Two motor leads rise through a slot in a robot's base plate. This part closes the slot round them against dust and splashes.

- Slot: 32 × 13 mm with round ends, in a steel plate 16.1 mm thick. The seal goes in from below.
- Leads: 7 mm across, side by side on the slot's long axis, 8 mm either side of its middle.
- The leads arrive finished, with plugs 12 mm thick and 13 and 15 mm wide, which must not be cut off.
- A fitter must be able to take the seal out and put it back by hand.
- 0 to 45 °C, IP54; 300 a year.

The plugs are far bigger than the leads, so a closed ring could never be threaded on. Each lead's hole is slit open to the seal's near end, and the lead is pushed in from the side. The slits run outward along the slot's long axis, so the rubber between the two leads stays whole.

The outline is 33 × 14 mm, 0.5 mm larger than the slot all round. Pressed in, the rubber holds itself there, shuts the slits and closes the 7 mm holes on the leads. No screw or glue is needed, and the seal comes out again by hand.

EPDM is soft and lasts well in damp air. At 8 mm thick the seal fills half the plate's depth, enough to sit straight. A flat shape with straight walls can be cut from sheet by water jet, which needs no tool and suits 300 a year. A steel-rule die won't do: its rules are about 0.7 mm thick, too thick to take out a 0.5 mm slit, and in 8 mm rubber they leave hollow walls, which would cost some of the grip.

The part in CadQuery (millimetres):

```python
"""Riser seal."""

import cadquery as cq

PLUG_CUTOUT = (35, 48)
SEAL_T = 8
CABLE_D = 7
SEAL_SLIT = 0.5  # a finished lead is pushed into its hole from the side
FOURTH_PLUG_AT = (36.5, 8, 62)
RISER_SLOT = (32, 13)
RISER_GRIP = 0.5


def slit_holes(points):
    """The cables' holes in a seal, each slit open along x, away from the middle."""
    length = PLUG_CUTOUT[0]
    slits = [(x + (length / 2 if x > 0 else -length / 2), y) for x, y in points]
    holes = cq.Workplane("XY").pushPoints(points).circle(CABLE_D / 2).extrude(SEAL_T)
    return holes.union(cq.Workplane("XY").pushPoints(slits).rect(length, SEAL_SLIT).extrude(SEAL_T))


seal = (
    cq.Workplane("XY")
    .slot2D(*[size + 2 * RISER_GRIP for size in RISER_SLOT])
    .extrude(SEAL_T)
    .cut(slit_holes([(s * FOURTH_PLUG_AT[1], 0) for s in (-1, 1)]))
)

result = seal
```
